Two identical plates, one on each side of a clamp body, form the crank between an air cylinder and a toggle. Design the plate.

Datum: the crank's pivot axis, x forward, z up.

- Three parallel pins: the pivot at 0, 0; the cylinder pin at x 49, z 64; the toggle pin at x 68.6, z -18.4.
- Pivot and toggle pins have 11.98 mm seats, 5.5 mm long from a shoulder. Their threads start 7.5 mm from the shoulder and end at 17 mm. A 2.5 mm spring washer of 21.1 mm diameter and a 6 mm nut clamp the plate.
- The cylinder pin is 11.96 mm and loose.
- At the pivot, a bush flange of 24 mm diameter bears on the inner face.
- Loads per plate: 3.8 kN pulling the toggle pin away from the pivot, and 785 N along x at the cylinder pin.
- Need: 800 a year.

All three pins are parallel and the loads lie in one plane, so a flat plate is enough. I laser-cut it from 6 mm S355. The three 12 mm holes are then bored in one set-up, because their distances set where the toggle locks.

Six millimetres covers the 5.5 mm seats, so the nut clamps the plate and not the pin. Plate, washer and nut take 14.5 of the 17 mm available.

The outline keeps 14 mm around each pin axis. That covers the 24 mm bush flange and the washer. Beside a hole, 28 - 12 = 16 mm of width remains: 3.8 kN over 16 × 6 mm is about 40 MPa.

The edge between pivot and cylinder pin is cut in to an L shape, with a 12 mm radius in the inner corner to avoid a sharp notch. The finish is blackened.

The part in build123d (millimetres):

```python
"""Crank plate, drawn flat: origin on the pivot axis at mid-thickness, x forward; y here is the brief's z."""

from build123d import *

A = Vector(0, 0)
B = Vector(49, 64)  # cylinder pin
CRANK_THROW, CRANK_DROP = 71, 15
C = Vector(CRANK_THROW, 0).rotate(Axis.Z, -CRANK_DROP)  # toggle pin
LEAD = 0.5
BREAK = 0.3
PIN_D = 12  # pin ends and the cylinder pin
PLATE_T, PLATE_R, PLATE_NOTCH_R = 6, 14, 12


def section(*points):
    """Half the section of a turned piece, from points (diameter, z)."""
    return Face(Wire.make_polygon([(d / 2, 0, z) for d, z in points]))


def both_ends(*points):
    """Points (diameter, z) of one end of a symmetric piece, followed by those of the other end."""
    return [*points, *((d, -z) for d, z in reversed(points))]


def seat(d, length, lead=LEAD):
    """The room of a through bore about z = 0, with a lead-in at both ends."""
    return Solid.revolve(section(*both_ends((0, length / 2), (d + 2 * lead, length / 2), (d, length / 2 - lead))), 360, Axis.Z)


def plate_outline():
    with BuildSketch() as outline:
        Polygon(A, C, B, (B.X, 0), align=None)
        offset(amount=PLATE_R)
        fillet(outline.vertices().sort_by_distance((B.X - PLATE_R, PLATE_R, 0))[0], PLATE_NOTCH_R)
    return outline.face()


with BuildPart() as plate:
    extrude(plate_outline(), PLATE_T / 2, both=True)
    with Locations(A, B, C):
        add(seat(PIN_D, PLATE_T, BREAK), mode=Mode.SUBTRACT)

result = plate.part
```
